At one end of a two-cell AAA bay, each cell needs its own contact to a wire. One touches a cell's plus pip; the other carries a coil spring for a minus end. The same part should do both. Heights are in mm from the unit's underside.

- Each contact has a space 11 wide, from height 2 to 12.8. The cell's axis is in its middle, at 7.3. The space's upper corner at the bay's side wall is rounded to 0.8.
- Ribs stand 0.55 in front of the end wall, 8.8 apart, and are 0.9 thick. The pip must be reached between them.
- The bay's roof is 1.5 thick, with a slot of 3 × 0.45 against the wall.
- The spring is 3.8 outside, of 0.45 wire, and is soldered on.
- A wire is soldered on above the roof.
- Current: 0.15 A on average. Indoor air, hand sweat on the cells.
- 20,000 a year.

Both jobs need a flat plate with a raised centre, so one stamping serves. It is 0.3 mm DC01 steel, nickel plated against sweat, which solders well and carries 0.15 A easily.

The plate is 10.6 mm wide and 10.8 mm high. It slides up behind the ribs, which overlap it by 0.9 mm at each side. A dimple on the cell's axis stands 0.8 mm high, so its tip is 1.1 mm from the wall and meets the pip between the ribs. The dimple's foot is 2.8 mm across, just inside the spring's 2.9 mm bore, and centres it for soldering.

A tag 2.7 mm wide passes through the slot in the roof and is bent over outside it, with a 0.3 mm inside radius. The bend locks the contact without a rivet or glue. The tag's flat end is 4.2 mm long, with a 1.2 mm eye that holds the wire while it is soldered. The plate's corners are rounded to 0.5 mm so that they enter the ribs freely and fit into the bay's rounded upper corner.

The part in CadQuery (millimetres):

```python
"""Terminal contact, as fitted: y points up from its lower edge, which lies at height 2 over the unit's underside, and z from the bay's end wall toward the cell."""

import cadquery as cq

THIN_WALL = 1.5
CELL_Z = 7.3
CONTACT_T = 0.3
DIMPLE_D, DIMPLE_H = 1.2, 0.8  # it reaches a cell's pip between the ribs, or centres a spring
BAY_H = 12.8
DOOR_T = 1.8
DOOR_PLAY = 0.2
CONTACT_Z, TERMINAL_W = DOOR_T + DOOR_PLAY, 10.6
TAG_W = 2.7
TAG_BEND = 0.3
TAG_HOLE_D = 1.2
SOLDER_TAG_L = 4.2
TAG_ROOT = BAY_H + THIN_WALL - CONTACT_Z  # a contact's tag is bent outward here, over the bay's wall
TAG_HOLE_Z = -TAG_BEND - SOLDER_TAG_L + 1.4
DIMPLE_Y = CELL_Z - CONTACT_Z

high = BAY_H - CONTACT_Z
plate = (
    cq.Workplane("XY")
    .box(TERMINAL_W, high, CONTACT_T, centered=(True, False, False))
    .edges("|Z")
    .fillet(0.5)
)

# the tag's side profile, extruded across its width
outer_bend = TAG_BEND + CONTACT_T
tag = (
    cq.Workplane("YZ")
    .moveTo(high, 0)
    .lineTo(TAG_ROOT, 0)
    .tangentArcPoint((TAG_BEND, -TAG_BEND))
    .line(0, -SOLDER_TAG_L)
    .line(CONTACT_T, 0)
    .line(0, SOLDER_TAG_L)
    .tangentArcPoint((-outer_bend, outer_bend))
    .lineTo(high, CONTACT_T)
    .close()
    .extrude(TAG_W / 2, both=True)
    .faces("<Z")
    .edges("|Y")
    .fillet(0.5)
    .faces(">Y")
    .workplane(origin=(0, 0, TAG_HOLE_Z))
    .hole(TAG_HOLE_D)
)

dimple = cq.Workplane(
    obj=cq.Solid.makeCone(DIMPLE_D / 2 + DIMPLE_H, DIMPLE_D / 2, DIMPLE_H, pnt=cq.Vector(0, DIMPLE_Y, 0))
)

result = (
    plate.union(tag)
    .union(dimple.translate((0, 0, CONTACT_T)))
    .cut(dimple)
)
```
